A guard is needed for the cooling fan on the back of a pump motor, 3,000 a year. It must let air in and keep a 12 mm test finger out. Distances run along the shaft from the motor's mounting flange. The fan is 120 mm across, 118 mm over its blades, and spans 154 to 175 mm, and its screw ends at 179.3 mm. The motor's end shield offers four lugs at 74.9 mm radius with M4 threads at 134 mm, at 37, 127, 217 and 307°, anticlockwise as seen from the flange. A terminal housing at 0° reaches back to 124 mm; it lies 38 to 83 mm from the axis and is 86 mm wide. The guard should also lead the air forward over the motor's fins, which end at 122 mm and reach 74.5 mm from the axis. It stands in a laboratory and gets knocked when the pump is moved.

A round cup does both jobs, guarding the fan and turning its air forward. It is deep-drawn from 1 mm DC01 steel and painted. The outside is 152 mm across and 80 mm long, and the inside clears the lugs by 0.1 mm.

The corner radius is 48 mm. It makes the draw easy: the blank is about 240 mm across, a ratio of 1.6, which one draw can give. It still clears the fan's blades by more than 7 mm.

The grille is pierced after drawing. It has 69 square holes of 7 mm at 9.5 mm pitch, about 3,400 mm² open, and a 12 mm finger cannot enter. Four 4.5 mm holes take the screws. At the open edge a notch 7.5 mm deep leaves 2 mm to the terminal housing.

CAD program (build123d, mm):

```python
"""Motor cowl.

Its origin is the middle of the closed end's outside, 198.5 behind the motor's flange.
z points forward, to the flange, and x to the side of the terminal housing.
REAR (the flange) and MOTOR_COWL_END (this origin) are counted from a plane in the pump, 86 before the flange.
"""

import math
from typing import NamedTuple
from build123d import *

X, Y, Z = Vector(1, 0, 0), Vector(0, 1, 0), Vector(0, 0, 1)
CUT = Mode.SUBTRACT
UPRIGHT = (Align.CENTER, Align.CENTER, Align.MIN)


class Holes(NamedTuple):
    """Like holes: their mouths, way in, size and depth. With a pitch they are tapped."""
    at: list
    along: Vector
    d: float
    depth: float
    pitch: float = 0
    through: bool = False
    lead: float = 0  # how far before its mouth a slanted hole begins
    point: float = 0  # the drill's point, in a plain blind hole


def polar(r, angle):
    return r * math.cos(math.radians(angle)), r * math.sin(math.radians(angle))


def slope(angle):
    return math.tan(math.radians(angle))


REAR = 86
COWL_T, MESH, MESH_PITCH, MESH_R = 1, 7, 9.5, 43  # square-hole grilles
MESH_HOLES = [(i * MESH_PITCH, j * MESH_PITCH) for i in range(-5, 6) for j in range(-5, 6) if math.hypot(i, j) * MESH_PITCH < MESH_R]
MOTOR_COWL, MOTOR_COWL_END, NOTCH = (76, 80, 48), 284.5, (60, 72.5)
MOTOR_COWL_ANGLES, MOTOR_COWL_SCREW = (37, 127, 217, 307), 134


def on(point, way):
    """The place whose z axis points along way."""
    return Plane(point, x_dir=Y if abs(Vector(way).X) > 0.01 else X, z_dir=way).location


def block(x0, x1, y0, y1, z0, z1, mode=Mode.ADD):
    with Locations(((x0 + x1) / 2, (y0 + y1) / 2, (z0 + z1) / 2)):
        Box(abs(x1 - x0), abs(y1 - y0), abs(z1 - z0), mode=mode)


def rod(at, along, d, length, mode=Mode.ADD):
    with Locations(on(at, along)):
        Cylinder(d / 2, length, align=UPRIGHT, mode=mode)


def turned(profile):
    with BuildPart() as part:
        with BuildSketch(Plane.XZ):
            Polygon(*profile, align=None)
        revolve(axis=Axis.Z)
    return part.part


def drill(*groups):
    """The drill goes three pitches past a blind thread."""
    for h in groups:
        r, core, end = h.d / 2, (h.d - h.pitch) / 2, h.depth + 3 * h.pitch
        tip = [(core, h.depth), (core, end), (0, end + core * slope(20))] if h.pitch and not h.through else [(0, h.depth + h.point)]
        tool = turned([(0, -h.lead), (r, -h.lead), (r, h.depth), *tip])
        with Locations(*[on(p, h.along) for p in h.at]):
            add(tool, mode=CUT)


def cup(radius, length, corner, start=0):
    with BuildPart() as part:
        rod((0, 0, start), Z, 2 * radius, length)
        fillet(part.edges().sort_by(Axis.Z)[0], corner)
    return part.part


def cowl_holes(cowl, angles, z):
    return [Holes([(*polar(cowl[0] + 1, a), z)], -X.rotate(Axis.Z, a), 4.5, 3, 0, True) for a in angles]


def cowl_shell(cowl, holes):
    radius, length, corner = cowl
    with BuildPart() as part:
        add(cup(radius, length, corner))
        add(cup(radius - COWL_T, length, corner - COWL_T, COWL_T), mode=CUT)
        with Locations(*MESH_HOLES):
            Box(MESH, MESH, corner, mode=CUT)
        drill(*holes)
    return part.part


MOTOR_COWL_HOLES = cowl_holes(MOTOR_COWL, MOTOR_COWL_ANGLES, MOTOR_COWL_END - REAR - MOTOR_COWL_SCREW)

with BuildPart() as part:
    add(cowl_shell(MOTOR_COWL, MOTOR_COWL_HOLES))
    block(NOTCH[0], 100, -100, 100, NOTCH[1], 100, CUT)  # clears the terminal housing

result = part.part
```
